One bar locks two drawers from behind. Heights are from the cabinet's underside, sideways positions from the lock rod's axis, which is 241 mm up. A crank pin of 5 mm, 9 mm off that axis, turns from 5 degrees above level to 5 degrees past the top. The bar runs in an upright passage 12 mm deep, with windows 3 mm wide and 23 mm high, 9 mm to the pin's side, their upper edges 35 and 140 mm up. Each drawer carries a 2 mm plate, undersides at 35 and 140 mm, with a window 12 mm wide that lies 21.6 to 36.6 mm in front of the passage's back. Opened, the bar must clear the plates; locked, it holds either drawer against a 300 N pull. The cabinet's floor is 1.2 mm up. 1,000 a year; damp air.

The pull runs forward, so the bar stands edge-on to it: 2 mm mild steel, 11 mm deep, with 0.5 mm of play at front and back. Two hooks reach forward through the windows. The crank lifts them 8.2 mm, from 2.2 mm below the plates to 6 mm above their undersides. At 300 N the hook's arm, 10 x 2 mm, sees about 90 MPa.

The crank needs a face square to its axis, so near the top the strip folds through 90 degrees into a flat head. A slot there, 5.5 mm high and 17.5 mm long, lets the pin travel sideways while it drives the bar up and down. A relief below the fold keeps it from tearing.

At the foot a toe turns sideways. Its 20 mm long edges face the front and back of the passage and stop the bar twisting. The bar is laser cut, folded, tumbled so that it slides smoothly, and zinc plated.

The part in FreeCAD (millimetres):

```python
"""Lock bar. It stands edge-on to the pull. The crank runs in the slot of its head, and lifts both hooks into the drawers' plates.

x = 0 lies 6 mm in front of the passage's back, y = 0 lies 9 mm to the pin's side of the lock rod's axis, and z = 0 is the cabinet's underside.
x runs forward, y on toward the pin's side."""

from math import radians, sin, sqrt
import FreeCAD as App
import Part
from FreeCAD import Vector

MEDIUM = 2
LIGHT = 1.2
CAB_D = 420
RAIL = 32
RAIL_Z = 257
WALL_X = -CAB_D + LIGHT
DEEP = 100
DRAWER_GAP = 5
RECESS = 27
FLOORS = (RAIL + DEEP + 2 * DRAWER_GAP, RAIL + DRAWER_GAP)
TRAY_D = 354
LOCK_Z = RAIL_Z - RAIL / 2
ROD_D = 5
THROW = 9
PAST_CENTRE = 5
PIN_Z = THROW * sin(radians(PAST_CENTRE))
LIFT = THROW - PIN_Z
GUIDE_X = WALL_X + LIGHT
GUIDE_D = 14
BAR_Z = 3
BAR_TOE = 19
BAR_PLAY = 0.5
FOLD_Z, FOLD_H, HEAD_W, HEAD_RIM = 215, 30, 28, 2.5  # the bar's head, and the fold that carries it
HOOK_H, NOSE_H, NOSE_L, NOSE_LEAD, HOOK_PLAY, CATCH_PLAY = 10, 8.5, 6, 1, 2.5, 3
WINDOW_L = 15
BAR_X, BAR_W = GUIDE_X + (GUIDE_D - MEDIUM) / 2, GUIDE_D - MEDIUM - 2 * BAR_PLAY
HOOKS = [floor - MEDIUM - HOOK_PLAY - LIFT for floor in FLOORS]  # upper edges of their arms, when open

front, side, bottom = BAR_W / 2, MEDIUM / 2, BAR_Z + MEDIUM
low, high, top = FOLD_Z - FOLD_H / 2, FOLD_Z + FOLD_H / 2, LOCK_Z + PIN_Z + ROD_D / 2 + HEAD_RIM
catch = -RECESS - TRAY_D - WINDOW_L + CATCH_PLAY - BAR_X


def lines(points):
    return Part.makePolygon([Vector(*p) for p in points]).Edges


def quarter(centre, start, end):
    """Quarter circle about centre, between the ends of two radii."""
    return Part.Arc(centre + start, centre + (start + end) * sqrt(0.5), centre + end).toShape()


def prism(edges, depth):
    return Part.Face(Part.Wire(edges)).extrude(depth)


def long_hole(centre, direction, length, width, depth):
    """Round-ended slot, length over its ends, cut along the vector depth."""
    along = direction * ((length - width) / 2)
    tip = direction * (width / 2)
    across = depth.cross(direction).normalize() * (width / 2)
    a, b = centre - along, centre + along
    outline = [
        Part.LineSegment(a - across, b - across),
        Part.Arc(b - across, b + tip, b + across),
        Part.LineSegment(b + across, a + across),
        Part.Arc(a + across, a - tip, a - across),
    ]
    return prism([curve.toShape() for curve in outline], depth)


bend = Vector(-front, -side - MEDIUM, bottom + MEDIUM)
bar = prism(
    [quarter(bend, Vector(0, MEDIUM, 0), Vector(0, 0, -MEDIUM))]
    + lines([(-front, bend.y, bottom), (-front, -BAR_TOE, bottom), (-front, -BAR_TOE, BAR_Z), (-front, bend.y, BAR_Z)])
    + [quarter(bend, Vector(0, 0, -2 * MEDIUM), Vector(0, 2 * MEDIUM, 0))]
    + lines([(-front, side, bend.z), (-front, side, low), (-front, -side, low), (-front, -side, bend.z)]),
    Vector(BAR_W, 0, 0),
)
bend = Vector(front - 2 * MEDIUM, side - 2 * MEDIUM, low)
fold = prism(
    [quarter(bend, Vector(2 * MEDIUM, 0, 0), Vector(0, 2 * MEDIUM, 0))]
    + lines([(bend.x, side, low), (-front, side, low), (-front, -side, low), (bend.x, -side, low)])
    + [quarter(bend, Vector(0, MEDIUM, 0), Vector(MEDIUM, 0, 0))]
    + lines([(front - MEDIUM, bend.y, low), (front - MEDIUM, -BAR_TOE, low), (front, -BAR_TOE, low), (front, bend.y, low)]),
    Vector(0, 0, FOLD_H),
)
# bend relief
relief = long_hole(Vector(front, side, low - side), Vector(1, 0, 0), 5 * MEDIUM, MEDIUM, Vector(0, -MEDIUM, 0))

outline = [(-BAR_TOE, high), (-2 * MEDIUM, high), (-2 * MEDIUM, high + MEDIUM), (HEAD_W - BAR_TOE, high + MEDIUM),
           (HEAD_W - BAR_TOE, top), (-BAR_TOE, top), (-BAR_TOE, high)]
head = prism(lines([(front - MEDIUM, y, z) for y, z in outline]), Vector(MEDIUM, 0, 0))
corners = [e for e in head.Edges
           if abs(e.tangentAt(e.FirstParameter).x) > 0.99 and e.CenterOfMass.z > top - 0.01]
head = head.makeFillet(2, corners)
slot = long_hole(
    Vector(front - 2 * MEDIUM, -THROW / 2, LOCK_Z + PIN_Z - BAR_PLAY / 2),
    Vector(0, 1, 0),
    THROW + 3 + ROD_D + BAR_PLAY,
    ROD_D + BAR_PLAY,
    Vector(3 * MEDIUM, 0, 0),
)

outline = [(0, 0), (0, -HOOK_H), (catch + NOSE_L, -HOOK_H), (catch + NOSE_L, NOSE_H), (catch + NOSE_LEAD, NOSE_H),
           (catch, NOSE_H - 2 * NOSE_LEAD), (catch, 0), (0, 0)]
hook = prism(lines([(x, side, z) for x, z in outline]), Vector(0, -MEDIUM, 0))
hook = hook.makeFillet(1, [e for e in hook.Edges if abs(e.tangentAt(e.FirstParameter).y) > 0.99])

bar = bar.fuse(fold).cut(relief).fuse(head.cut(slot))
for z in HOOKS:
    bar = bar.fuse(hook.translated(Vector(0, 0, z)))

result = bar.removeSplitter()
Part.show(result)
```
